A drone has two soft ducts side by side on each flank. Design the strip that holds them down from above.

- Datum: midway between the rotor axes; x fore and aft, y outboard. Axes at (±45, 0).
- Duct bores have a radius of 41.5 mm; the soft wall reaches 54 mm outboard, and ends at y = 30.4 at the waist between the ducts, in a notch that widens from 11 mm there to 26 mm at y = 50 and has its inner corners rounded to 4.5 mm.
- Seven M2 cap screws, heads 3.8 mm across, go into standoffs at (±32.8, 45.7), (±68.7, 41.0), (±92.3, 0) and (0, 24.3).
- The same strip must serve the left and the right flank.
- It carries no flight load, only the hold on the soft wall.
- The soft wall should meet a knock before the strip does, as far as the other needs allow.
- Just outboard of each of the six screws round the ducts, where the soft wall is solid, a tie 9 mm wide and 1.5 mm thick must pass.
- Mass counts. 1,000 a year.

With no flight load to carry, the strip can be 1.5 mm phenolic laminate, about half the density of aluminium. It is drilled and routed from sheet.

One strip spans both ducts and is symmetrical about x = 0, so turning it half round makes it fit the other flank. Its inner edge runs at a radius of 43 mm, 1.5 mm back from the bore. Its outer edge is at 50 mm, so the soft wall stands 4 mm proud.

The ties don't fit inside that edge. At the six screws the strip therefore widens into lobes of 54 mm radius, each with a slot of 10 x 1.8 mm. There the strip is flush with the wall, and that is the compromise: six places where a hard edge can touch. An edge that followed the wall to y = 30.4 at the waist between the ducts would make a seventh, where a thin branch can get in; in the notch's corners an edge at 50 mm would leave the wall only 0.6 mm proud. No other need calls for it, so the edge curves in from the lobes on either side until the wall is at least 2 mm proud all round the notch. That puts the edge at y = 28.4 in the middle of the waist, and leaves 3 mm outside the screw hole and a band 5.3 mm wide at the notch's corners. About 1.3 mm remains between slot and screw hole. Holes are 2.2 mm for M2, and the corners are rounded to 1.4 mm.

CAD program (FreeCAD, mm):

```python
"""Rim strip."""

import math
import FreeCAD as App
import Part
from FreeCAD import Vector

MOTOR_X = 45
STRIP_T = 1.5
M2_CLEAR = 2.2
WAIST_CORNER = (6, 28.4)  # keeps the edge 2 mm behind the soft wall all round its notch
WAIST_SCREW_Y = 24.3
RIM_IN_R, RIM_R, LOBE_R, RIM_SCREW_R = 43, 50, 54, 47.3
LOBES, LOBE_TOP, LOBE_ROOT, STRIP_END = (105, 60, 0), 14, 17, -21
TIE_SLOT_R, TIE_SLOT = 50.6, (10, 1.8)


def polar(r, angle, centre=(0, 0)):
    return Vector(centre[0] + r * math.cos(math.radians(angle)), centre[1] + r * math.sin(math.radians(angle)), 0)


def line(start, end):
    return Part.LineSegment(start, end).toShape()


def radius_arc(start, end, r):
    """The short arc of radius r between two points, bulging to the left of the way from start to end."""
    chord = end - start
    sagitta = r - math.sqrt(r**2 - (chord.Length / 2) ** 2)
    left = Vector(-chord.y, chord.x, 0).normalize()
    return Part.Arc(start, (start + end) * 0.5 + left * sagitta, end).toShape()


def scalloped_edge(r):
    """Draws an edge of radius r with its lobes, from the waist round the rear duct to the root of the last lobe, and returns its edges and that root."""
    centre = (MOTOR_X, 0)
    at = Vector(*WAIST_CORNER, 0)
    edges = []
    for a in LOBES:
        edges.append(radius_arc(at, polar(r, a + LOBE_ROOT, centre), r))
        edges.append(line(polar(r, a + LOBE_ROOT, centre), polar(LOBE_R, a + LOBE_TOP, centre)))
        edges.append(radius_arc(polar(LOBE_R, a + LOBE_TOP, centre), polar(LOBE_R, a - LOBE_TOP, centre), LOBE_R))
        at = polar(r, a - LOBE_ROOT, centre)
        edges.append(line(polar(LOBE_R, a - LOBE_TOP, centre), at))
    return edges, at


def tie_slot(x, y, angle):
    """A cutter for one tie slot, centred on (x, y) and turned by angle."""
    length, width = TIE_SLOT
    r = width / 2
    c = length / 2 - r
    wire = Part.Wire([
        line(Vector(-c, -r, 0), Vector(c, -r, 0)),
        Part.Arc(Vector(c, -r, 0), Vector(c + r, 0, 0), Vector(c, r, 0)).toShape(),
        line(Vector(c, r, 0), Vector(-c, r, 0)),
        Part.Arc(Vector(-c, r, 0), Vector(-c - r, 0, 0), Vector(-c, -r, 0)).toShape(),
    ])
    slot = Part.Face(wire).extrude(Vector(0, 0, STRIP_T + 2))
    slot.Placement = App.Placement(Vector(x, y, -1), App.Rotation(Vector(0, 0, 1), angle))
    return slot


centre = (MOTOR_X, 0)
RIM_SCREWS = [(s * p.x, p.y) for s in (-1, 1) for p in (polar(RIM_SCREW_R, a, centre) for a in LOBES)] + [(0, WAIST_SCREW_Y)]

half, root = scalloped_edge(RIM_R)
half.append(line(root, polar(RIM_R - 1, STRIP_END, centre)))
half.append(line(polar(RIM_R - 1, STRIP_END, centre), polar(RIM_IN_R, STRIP_END, centre)))
half.append(Part.Arc(*[polar(RIM_IN_R, a, centre) for a in (STRIP_END, 90, 180)]).toShape())
mirrored = [e.mirror(Vector(0, 0, 0), Vector(1, 0, 0)) for e in half]

# the waist's two straight edges join the halves
waist_x, waist_y = WAIST_CORNER
inner_x = MOTOR_X - RIM_IN_R
waist_rear = line(Vector(-waist_x, waist_y, 0), Vector(waist_x, waist_y, 0))
waist_front = line(Vector(inner_x, 0, 0), Vector(-inner_x, 0, 0))
outline = Part.Wire([waist_rear] + half + [waist_front] + mirrored[::-1])
strip = Part.Face(outline).extrude(Vector(0, 0, STRIP_T))

# every upright edge is a sharp corner of the outline
strip = strip.makeFillet(1.4, [e for e in strip.Edges if e.BoundBox.ZLength > STRIP_T / 2])

cutters = []
for a in LOBES:
    p = polar(TIE_SLOT_R, a, centre)
    cutters += [tie_slot(p.x, p.y, a + 90), tie_slot(-p.x, p.y, 90 - a)]
for x, y in RIM_SCREWS:
    cutters.append(Part.makeCylinder(M2_CLEAR / 2, STRIP_T + 2, Vector(x, y, -1)))

result = strip.cut(cutters)
Part.show(result)
```
